The motor end of an actuator needs a cover that slides on from behind. Datum: its front edge, z = 0, and the motor's axis.

- Sleeve ahead of it: 34.9 mm wide, 33.3 mm high, 3 mm corners, centre 0.8 mm above the axis. Match it.
- Motor: 28 mm square to z = 54.5, then 27 mm square to z = 63.8. A screwdriver slot in its shaft must be reachable from behind.
- Leads and their joints run forwards above the motor, up to 22.8 mm above the axis and within 9.5 mm of the centre. A separate plug closes their way out; its joint slopes at 45° from z = 5 at the roof to z = 11, then rises straight.
- Mounting plate: sides 32.2 mm apart, each with a catch whose rear wall is at z = 2 and whose floor is 15.4 mm from the axis.

Height limit 30 mm above the axis, length 75 mm. It comes off for service without loose fasteners. One side action in the tool at most. Volume: 3,000 yearly.

A deep box with a lead passage and clips is a moulding. PC-ABS is tough enough for snap tabs. The cap is 66.5 mm long, with 1.2 mm side walls and 0.5° of draft along its axis.

A hood 7.5 mm high covers the leads and ends 25 mm above the axis. Its front edge follows the plug's joint.

Two slits, 10 mm long, free a tab on each side. Each tab is 1.4 mm thick and has a barb 0.3 mm high for the catch. The barb is that low because it must strip off the core, which saves side actions inside. With 0.2 mm of end play it drops in before the cap meets the sleeve. I estimate 15 N to push the cap on and 70 to 110 N to pull it off; both are to be tested.

Such short tabs can't steady a long cap, so six ribs further back sit about 0.35 mm off the motor at the nearest point. A 6 mm hole in the rear gives access to the shaft's slot. The underside has two shallow flutes, formed by the tool's one slide.

The model, in CadQuery:

```python
"""Rear cap."""

from math import cos, radians, sin, tan
import cadquery as cq

EDGE = 0.3
DRAFT = 0.5
MOTOR_SQ = 28
PAD_L = 2
SHELL_W, SHELL_R, WALL = 34.9, 3, 1.2
SHELL_H, SHELL_Y = 33.3, 0.8
SHELL_TOP, SHELL_BOTTOM = SHELL_Y + SHELL_H / 2, SHELL_Y - SHELL_H / 2
CAP_L = 66.5
CAP_FLOOR = 1.05  # at the mouth
FLUTE_X, FLUTE_W, FLUTE_FLANK = 8.5, 7.2, 55
FLUTE_DEPTH = 0.1  # at the mouth; the flutes follow the floor's draft to 0.7 at the back
RIB_Z, RIB_T, RIB_RAMP, RIB_PLAY, SIDE_RIB_Y, ROOF_RIB_X = 38, 0.9, 6, 0.25, 6, 12  # they steady the cap on the motor
HOOD_W, HOOD_H, HOOD_L, HOOD_LEAN, HOOD_SLOPE, HOOD_BLEND = 24.2, 7.5, 62.7, 15, 45, 0.6
SEAM_FOOT = 5
SEAM_TOP = 11
SLITS_Y, SLIT_W, SLIT_L = (6, -8.4), 1.2, 10
TAB_T, BARB_H, BARB_W, BARB_RAMP, BARB_BACK = 1.4, 0.3, 12, 1.1, 25
BARB_PLAY = 0.2  # behind each barb, so that it drops in before the cap meets the sleeve
TAB_Y = sum(SLITS_Y) / 2
OVERRIDE_D, PANEL_W, PANEL_H, PANEL_Y, PANEL_DEPTH = 6, 12, 5, 8, 0.2


def cap_box(inset=0, floor=0, floor_draft=0):
    """The cap without its hood, or with its walls given the room in it."""
    length = CAP_L - inset
    box = cq.Workplane()
    for z in (0, length):
        wall = inset + z * tan(radians(DRAFT))  # sides and roof have draft
        height = SHELL_H - wall - floor - z * tan(radians(floor_draft))
        section = cq.Workplane(origin=(0, SHELL_TOP - wall - height / 2, z))
        box = box.copyWorkplane(section).rect(SHELL_W - 2 * wall, height)
    box = box.loft(ruled=True)
    return box.edges().filter(lambda e: e.Center().z > 0.1).fillet(SHELL_R - inset)


def hood(inset=0, foot=SHELL_TOP - 3):
    """The cable hood from the height foot up."""
    top = SHELL_TOP + HOOD_H - inset
    width = HOOD_W + 2 * (SHELL_TOP - foot) * tan(radians(HOOD_LEAN)) - 2 * inset / cos(radians(HOOD_LEAN))
    top_x = width / 2 - (top - foot) * tan(radians(HOOD_LEAN))
    back = cq.Plane((0, SHELL_TOP, HOOD_L), (1, 0, 0), (0, sin(radians(HOOD_LEAN)), cos(radians(HOOD_LEAN))))
    behind = cq.Workplane(back).workplane(offset=-inset).rect(CAP_L, CAP_L).extrude(CAP_L)
    return (
        cq.Workplane()
        .polyline([(-width / 2, foot), (width / 2, foot), (top_x, top), (-top_x, top)])
        .close()
        .extrude(CAP_L, taper=DRAFT)
        .cut(behind)
        .edges()
        .filter(lambda e: e.Center().y > foot + 1 and e.Center().z > 0.1)
        .fillet(SHELL_R - inset)
    )


def cap_skin():
    blend_x = HOOD_W / 2 + 0.2
    skin = (
        cap_box()
        .union(hood())
        .edges(cq.selectors.BoxSelector((-blend_x, SHELL_TOP - 1, 1), (blend_x, SHELL_TOP + 0.1, HOOD_L + 0.4)))
        .fillet(HOOD_BLEND)
    )
    panel = cq.Workplane(origin=(0, PANEL_Y, CAP_L)).rect(PANEL_W, PANEL_H).extrude(-PANEL_DEPTH)
    skin = skin.cut(panel)

    top = SHELL_BOTTOM + FLUTE_DEPTH
    top_x, bottom_x = FLUTE_W / 2, FLUTE_W / 2 + WALL / tan(radians(FLUTE_FLANK))
    along = cq.Vector(0, CAP_L * sin(radians(DRAFT)), CAP_L * cos(radians(DRAFT)))
    for x in (-FLUTE_X, FLUTE_X):
        profile = cq.Wire.makePolygon(
            [
                cq.Vector(x - bottom_x, top - WALL, 0),
                cq.Vector(x + bottom_x, top - WALL, 0),
                cq.Vector(x + top_x, top, 0),
                cq.Vector(x - top_x, top, 0),
            ],
            close=True,
        )
        skin = skin.cut(cq.Workplane(obj=cq.Solid.extrudeLinear(profile, [], along)))
    return skin


def cap_ribs():
    """Two ribs on each side wall and two under the roof, each with a ramp for the motor's rear bell."""
    end = CAP_L - WALL / 2
    room = MOTOR_SQ + 2 * RIB_PLAY
    ramp_top = room + 2 * (end - RIB_Z - RIB_RAMP) * tan(radians(DRAFT))
    growth = 2 * (end - RIB_Z) * tan(radians(DRAFT))
    side_ribs = (
        cq.Workplane(origin=(0, SIDE_RIB_Y, RIB_Z))
        .rect(SHELL_W, RIB_T)
        .workplane(offset=end - RIB_Z)
        .rect(SHELL_W + growth, RIB_T + growth)
        .loft(ruled=True)
        .mirror("XZ", union=True)
    )
    roof_ribs = (
        cq.Workplane(origin=(ROOF_RIB_X, SHELL_TOP - HOOD_H / 2, RIB_Z))
        .rect(RIB_T, HOOD_H)
        .workplane(offset=end - RIB_Z)
        .rect(RIB_T + growth, HOOD_H + growth)
        .loft(ruled=True)
        .mirror("YZ", union=True)
    )
    motor_room = (
        cq.Workplane(origin=(0, 0, RIB_Z))
        .rect(SHELL_W - 2 * WALL, SHELL_W - 2 * WALL)
        .workplane(offset=RIB_RAMP)
        .rect(ramp_top, ramp_top)
        .workplane(offset=end - RIB_Z - RIB_RAMP)
        .rect(room, room)
        .loft(ruled=True)
    )
    return side_ribs.union(roof_ribs).intersect(cap_box(WALL / 2)).cut(motor_room)


def ahead_of_seam():
    """Side view of the plug's share of the hood."""
    knee = SHELL_TOP + (SEAM_TOP - SEAM_FOOT) * tan(radians(HOOD_SLOPE))
    high = SHELL_TOP + 3 * HOOD_H
    return (
        cq.Workplane("YZ")
        .polyline([(SHELL_TOP, -HOOD_H), (high, -HOOD_H), (high, SEAM_TOP), (knee, SEAM_TOP), (SHELL_TOP, SEAM_FOOT)])
        .close()
    )


tab_x, barb_z, slope = SHELL_W / 2 - TAB_T, PAD_L - BARB_PLAY, tan(radians(BARB_BACK))
depth = CAP_L - WALL
lean = depth * tan(radians(DRAFT))

tabs = (
    cq.Workplane("XZ", origin=(0, TAB_Y, 0))
    .polyline([(tab_x, 0), (tab_x + EDGE, 0), (tab_x + EDGE - lean, depth), (tab_x - lean, depth)])
    .close()
    .extrude(SLITS_Y[0] - TAB_Y, both=True)
    .mirror("YZ", union=True)
)
slits = (
    cq.Workplane("YZ")
    .pushPoints([(y, 0) for y in SLITS_Y])
    .slot2D(2 * SLIT_L, SLIT_W, 90)
    .extrude(SHELL_W, both=True)
)
barbs = (
    cq.Workplane("XZ", origin=(0, TAB_Y, 0))
    .polyline([
        (tab_x + EDGE, 0),
        (tab_x + EDGE, barb_z + EDGE * slope),
        (tab_x - BARB_H, barb_z - BARB_H * slope),
        (tab_x - BARB_H, BARB_RAMP),
        (tab_x, 0),
    ])
    .close()
    .extrude(BARB_W / 2, both=True)
    .mirror("YZ", union=True)
)
override = cq.Workplane(origin=(0, 0, CAP_L)).circle(OVERRIDE_D / 2).extrude(-2 * WALL)

result = (
    cap_skin()
    .cut(cap_box(WALL, CAP_FLOOR, DRAFT))
    .cut(hood(WALL))
    .union(tabs)
    .union(cap_ribs())
    .cut(ahead_of_seam().extrude(SHELL_W, both=True))
    .cut(slits)
    .union(barbs)
    .cut(override)
)
```
